- Joins the roll drive of a welding robot to its forearm; cables run through it.
- Datum: the drive's output face, distances forward along the roll axis.
- Drive: output Ø142, eight M5 threads at radius 66, 20° and 48° either side of top and bottom, eight Ø5.5 holes right through it at radius 66, 34° and 62° either side of top and bottom, and a Ø4 locating-pin hole at radius 66, level, on the right looking forward. The standing housing begins 14 behind the datum.
- Forearm: face at 204, Ø90 recess 5 deep, eight M5 threads at radius 66, 34° and 62° either side of top and bottom, and a Ø4 pin hole at radius 66, level, on the right.
- A cable tube, its end Ø52 × 12, must be held on the axis at the datum. A Ø62 rubber cable clamp sits near the forearm face.
- Fitters need to reach the cables from both sides.
- A gauge sets the roll axis to zero: its Ø4 pins enter the housing 48 behind the datum and this part 9 ahead of it, both level, on the left.
- Bending 1,160 N·m in an emergency stop, torque 195 N·m. IP54.
- 300 a year.

It turns with the arm, so it should be light, and it must be hollow with openings: a cored sand casting in A356. I have it aged to T6 because of the screw seats. An M5 screw at 8 kN presses about 145 MPa on the metal under its washer.

Two Ø156 flanges carry the joints. Between them is a 78 wide hollow waist with a rib above and below. Emergency bending, in its worst direction, adds about 5.4 kN to one rear screw, less than its preload, so the joint stays shut.

The two screw patterns are staggered, so a straight driver reaches each screw through a hole in the opposite flange. The rear screws are tightened first; for the front ones the driver also passes through the drive's output, before the drive goes into its housing. A drill can't reach the seats behind the flanges; a disc cutter faces them from outside the rim.

The flanges' inner faces lean 1°, because the pattern draws them up to 78 out of the sand and square faces would tear the mould. That thins each flange by 1.4 at its sides. The screw seats lie 2 below each face's highest line and still clean up, with at least 0.9 to cut under every washer.

The rear is bored Ø142 for the drive and Ø52 for the pressed-in tube, and the front has a Ø90 spigot. A 112 × 42 window on each side gives access to the cables. A gasketed plate on four M4 screws closes each.

CAD program (CadQuery, mm):

```python
"""Forearm root. x runs forward along the roll axis, y to the left and z up; the brief's datum, the drive's output face, is at x = 320."""

import math
import cadquery as cq

CLEAR = {3: 3.4, 4: 4.5, 5: 5.5, 6: 6.6, 8: 9, 10: 11, 12: 13.5, 14: 15.5}
DRAFT = 1  # degrees, on the flanges' inner faces
FIT = 0.03  # play of a pilot, off the shaft
LEAD = 0.5  # lead-in chamfer
DRILL_POINT, REAM_SPARE = 140, 0.5  # a reamed hole is drilled so much deeper
SMALL_DOWEL = (4, 16)
SMALL_SHANK = (3, SMALL_DOWEL[1])  # the small pin is driven in to the shoulder of its head
ZERO_GAUGE = 4


def polar(r, angle):
    return r * math.cos(math.radians(angle)), r * math.sin(math.radians(angle))


def rise(height):
    """What the draft takes off over a height."""
    return height * math.tan(math.radians(DRAFT))


BULKHEAD = (250, 262)
ROLL_OUTPUT = 142
ROLL_LENGTH = 58


def about_ribs(r, angles):
    """Places at these angles to both sides of the root's upper and lower rib."""
    return [polar(r, up + side * a) for up in (90, 270) for side in (-1, 1) for a in angles]


ROOT_SCREW_R, ROOT_SCREW_ANGLES, DRIVER_HOLE = 66, ((20, 48), (34, 62)), 10
ROOT_SCREWS, NECK_SCREWS = (about_ribs(ROOT_SCREW_R, angles) for angles in ROOT_SCREW_ANGLES)
ROOT_DOWEL = (-ROOT_SCREW_R, 0)
ROOT_R, ROOT_REAR, ROOT_FRONT, ROOT_SPIGOT = 78, (308, 338), (510, 524), (90, 4)
ROOT_SECTION = [(39, -41, 10), (39, 41, 10), (8, 62, 8), (7, 77, 4), (-7, 77, 4), (-8, 62, 8), (-39, 41, 10), (-39, -41, 10), (-8, -62, 8), (-7, -77, 4),
                (7, -77, 4), (8, -62, 8)]
ROOT_ROOM = [(33, -37, 8), (33, 37, 8), (0, 59, 12), (-33, 37, 8), (-33, -37, 8), (0, -59, 12)]
ROOT_BLENDS = (3, 5)  # into the rear and the front flange
ROOT_PAD, ROOT_PLATE_AT, ROOT_PLATE_SCREWS = 42, (418, 0), (82, 60)
ROOT_PLATE_SIZE, ROOT_WINDOW = (147, 76, 37), (112, 42, 20)
ROOT_SEAT = BULKHEAD[1] + ROLL_LENGTH
ROOT_BORE = 62
ROLL_TUBE_BORE = 46
ROLL_TUBE_SEAT = (52, 12)
ROOT_WAY = ROLL_TUBE_BORE + 2
ROOT_SCREW_SEATS, SEAT_CUTTER, SEAT_CUTTER_R, SEAT_CUTTER_ASIDE = (ROOT_REAR[1] - 2, ROOT_FRONT[0] + 2), (50, 6), 85, 3.5


def across(x):
    """A workplane across the roll axis; its own axes are y and z."""
    return cq.Workplane("YZ", origin=(x, 0, 0))


def polygon(on, corners):
    """Draws a closed outline through corners (x, y, radius)."""
    for k, (x, y, r) in enumerate(corners):
        here = cq.Vector(x, y)
        back, on_to = ((cq.Vector(*corners[i % len(corners)][:2]) - here).normalized() for i in (k - 1, k + 1))
        half = back.getAngle(on_to) / 2
        start, end = here + back * (r / math.tan(half)), here + on_to * (r / math.tan(half))
        on = on.lineTo(start.x, start.y) if k else on.moveTo(start.x, start.y)
        if r:
            middle = here + (back + on_to).normalized() * (r / math.sin(half) - r)
            on = on.threePointArc((middle.x, middle.y), (end.x, end.y))
    return on.close()


def flange(face, middle):
    """A round flange with a flat face; its inner face leans from y = 0."""
    reach = 100
    edge = middle + math.copysign(rise(reach), face - middle)
    return (
        cq.Workplane("XY")
        .polyline([(face, -reach), (edge, -reach), (middle, 0), (edge, reach), (face, reach)])
        .close()
        .extrude(reach, both=True)
        .intersect(across(ROOT_REAR[0] - 1).circle(ROOT_R).extrude(250))
    )


def cove(x, r, up):
    """The blend of radius r between a flange and the waist that stands on it; it runs out a little inside both."""
    path = polygon(across(x), ROOT_SECTION)
    start, sunk = path.val().positionAt(0), r / 16
    out = path.val().tangentAt(0).cross(cq.Vector(1, 0, 0))
    middle = r - r * math.sqrt(0.5) - sunk
    return (
        cq.Workplane(cq.Plane(start, out, out.cross(cq.Vector(up, 0, 0))))
        .moveTo(r - sunk, -sunk)
        .threePointArc((middle, middle), (-sunk, r - sunk))
        .lineTo(-sunk, -sunk)
        .close()
        .sweep(path, transition="transformed")
        .intersect(across(ROOT_REAR[0]).circle(ROOT_R - 0.5).extrude(ROOT_FRONT[1] + 7 - ROOT_REAR[0]))
    )


def plate_block(length, width, radius, reach):
    """A block with rounded corners, through both sides of the waist."""
    return (
        cq.Workplane("XZ", origin=(ROOT_PLATE_AT[0], 0, ROOT_PLATE_AT[1]))
        .rect(length, width)
        .extrude(reach, both=True)
        .edges("|Y")
        .fillet(radius)
    )


def reamed(d, depth, at):
    """What a reamed hole takes away, down from a plane."""
    r, drilled = d / 2, depth + REAM_SPARE
    tip = (r - 0.1) / math.tan(math.radians(DRILL_POINT / 2))
    tool = (
        cq.Workplane("XZ")
        .polyline([(0, 1), (0, -drilled - tip), (r - 0.1, -drilled), (r - 0.1, -depth), (r, -depth), (r, 1)])
        .close()
        .revolve(360, (0, 0), (0, 1))
    )
    return tool.val().moved(at.location)


# The waist runs on into the flanges, to leave no gap at the sides
waist = polygon(across(ROOT_REAR[1] - 1), ROOT_SECTION).extrude(ROOT_FRONT[0] - ROOT_REAR[1] + 2)
flare = polygon(
    cq.Workplane("XY"),
    [(ROOT_FRONT[0] - 24, 0, 0), (ROOT_FRONT[0] - 24, 34, 0), (ROOT_FRONT[0] - 7, 42, 14), (ROOT_FRONT[0] + 1.4, 63.6, 0), (ROOT_FRONT[0] + 1.4, 0, 0)],
).revolve(360, (0, 0), (1, 0))
spigot = across(ROOT_FRONT[1]).circle((ROOT_SPIGOT[0] - FIT) / 2).extrude(ROOT_SPIGOT[1]).faces(">X").edges().chamfer(LEAD)

skin = (
    flange(*ROOT_REAR)
    .union(flange(ROOT_FRONT[1], ROOT_FRONT[0]))
    .union(waist)
    .union(flare)
    .union(cove(ROOT_REAR[1] - 0.7, ROOT_BLENDS[0], 1))
    .union(cove(ROOT_FRONT[0] + 0.3, ROOT_BLENDS[1], -1))
    .union(plate_block(*ROOT_PLATE_SIZE, ROOT_PAD))
    .union(spigot)
)

piece = (
    skin
    .cut(polygon(across(ROOT_REAR[1]), ROOT_ROOM).extrude(ROOT_FRONT[0] - ROOT_REAR[1] - 4))
    .cut(across(ROOT_FRONT[0] - 10).circle(ROOT_BORE / 2).extrude(45))
    .cut(plate_block(*ROOT_WINDOW, ROOT_PAD + 4))
)

# screw seats
for level, start, angles in zip(ROOT_SCREW_SEATS, (ROOT_SCREW_SEATS[0], ROOT_SCREW_SEATS[1] - SEAT_CUTTER[1]), ROOT_SCREW_ANGLES):
    for spot in about_ribs(SEAT_CUTTER_R, [a + SEAT_CUTTER_ASIDE for a in angles]):
        piece = piece.cut(across(start).center(*spot).circle(SEAT_CUTTER[0] / 2).extrude(SEAT_CUTTER[1]))

# plate screws, M4
piece = piece.cut(
    cq.Workplane("XZ", origin=(ROOT_PLATE_AT[0], 0, ROOT_PLATE_AT[1]))
    .rarray(*ROOT_PLATE_SCREWS, 2, 2)
    .circle(4 / 2)
    .extrude(ROOT_PAD + 1, both=True)
)

# reducer seat, tube seat and cable way
seat_r, tube_r, way_r = ROLL_OUTPUT / 2, ROLL_TUBE_SEAT[0] / 2, ROOT_WAY / 2
tube_end = ROOT_SEAT + ROLL_TUBE_SEAT[1]
piece = piece.cut(
    cq.Workplane("XY")
    .polyline([
        (ROOT_REAR[0], 0), (ROOT_REAR[0], seat_r + LEAD), (ROOT_REAR[0] + LEAD, seat_r), (ROOT_SEAT, seat_r),
        (ROOT_SEAT, tube_r + 0.3), (ROOT_SEAT + 0.3, tube_r), (tube_end, tube_r),
        (tube_end, way_r), (tube_end + 7, way_r), (tube_end + 7, 0),
    ])
    .close()
    .revolve(360, (0, 0), (1, 0))
)

# rear screws and driver holes, front screws, driver holes
piece = (
    piece
    .cut(across(ROOT_SEAT).pushPoints(ROOT_SCREWS + NECK_SCREWS).circle(CLEAR[5] / 2).extrude(18.2))
    .cut(across(ROOT_FRONT[1]).pushPoints(NECK_SCREWS).circle(CLEAR[5] / 2).extrude(-14.2))
    .cut(across(ROOT_FRONT[1]).pushPoints(ROOT_SCREWS).circle(DRIVER_HOLE / 2).extrude(-14.2))
)

# dowel holes and zero hole
dowel_depth = SMALL_SHANK[1] / 2 + 0.5
piece = (
    piece
    .cut(reamed(SMALL_SHANK[0], dowel_depth, cq.Plane((ROOT_SEAT, *ROOT_DOWEL), (0, 1, 0), (-1, 0, 0))))
    .cut(reamed(SMALL_SHANK[0], dowel_depth, cq.Plane((ROOT_FRONT[1], *ROOT_DOWEL), (0, 1, 0), (1, 0, 0))))
    .cut(reamed(ZERO_GAUGE, 8, cq.Plane((329, ROOT_R, 0), (1, 0, 0), (0, 1, 0))))
)

result = piece
```
